A gripper's piston rod needs a bearing that can be renewed, so that wear doesn't cost a housing.
- Rod: ground steel, 11.98 mm, stroke 32 mm, about 0.15 s a stroke. It is hardened except for its lowest 22 mm, which are tapped and run in the bearing when the piston is up. A 1 mm radius joins it to the piston.
- Seat: 18 mm bore in an aluminium housing, 12 mm deep from the cylinder floor to a shoulder. The piston lands on that floor, and must not land on the bearing.
- Below the shoulder lies an open groove with a 12 x 2 O-ring, which the bearing has to close.
- Side load: up to 4.8 kN, when one finger is blocked at 8 bar.
- Greased at assembly; 5 to 90 °C.
- Fitted from the cylinder side with an arbor press. 600 a year.

The load sets the material. Over the 10.7 mm of bore between the chamfers, 4.8 kN is 4,800 / (12 x 10.7) = 37 MPa, at low speed and with grease. Phosphor bronze suits that against a hardened rod. The load peaks with the piston down, when the rod reaches out furthest and the bush is on its hardened length. On the unhardened end the load is lower, and the bronze is still the softer of the two, so the bush wears first.

Bore and outside are turned in one chucking, so they are concentric. The outside is 18.04 mm, a press fit that needs no other fastening. The bore must be 12 H7 once the bush is in. The press fit closes it by about half of the 0.04 mm, so a bore turned to 12.00 mm would come to 11.98 mm, which leaves the rod no play. The bore is therefore turned to 12.025 mm, which comes to about 12.005 mm in the housing. Reaming it there instead would cut the O-ring below.

A length of 11.5 mm in a 12 mm seat leaves the top 0.5 mm below the cylinder floor, out of the piston's reach. Only the radius at the rod's root dips into the bush, by 0.5 mm, and the chamfer in the bore clears it. The lower face rests on the shoulder and closes the O-ring's groove. Both ends have the same 15° lead, 0.8 mm long, and a 0.4 mm chamfer in the bore. The bush can therefore go in either way round.

The part in FreeCAD (millimetres):

```python
"""Rod bush. Both ends are alike."""

import math

import FreeCAD as App
import Part
from FreeCAD import Vector

ROD_BORE = 12  # H7 once the bush is in
BORE_OVER = 0.025  # turned this much wider, as the press fit closes the bore by about 0.02
LEAD_ANGLE = 15  # of the leads at both ends, to the bush's axis
BUSH_SEAT_D, BUSH_TIGHT, BUSH_LENGTH, BUSH_LEAD, BUSH_MOUTH = 18, 0.04, 11.5, 0.8, 0.4


def lead_width(length):
    return length * math.tan(math.radians(LEAD_ANGLE))


bore, outside = (ROD_BORE + BORE_OVER) / 2, (BUSH_SEAT_D + BUSH_TIGHT) / 2
nose = outside - lead_width(BUSH_LEAD)
half = [
    (bore + BUSH_MOUTH, 0),
    (nose, 0),
    (outside, BUSH_LEAD),
    (outside, BUSH_LENGTH - BUSH_LEAD),
    (nose, BUSH_LENGTH),
    (bore + BUSH_MOUTH, BUSH_LENGTH),
    (bore, BUSH_LENGTH - BUSH_MOUTH),
    (bore, BUSH_MOUTH),
]
profile = Part.Face(Part.makePolygon([Vector(x, 0, z) for x, z in half + half[:1]]))
bush = profile.revolve(Vector(0, 0, 0), Vector(0, 0, 1), 360)

result = bush
Part.show(result)
```
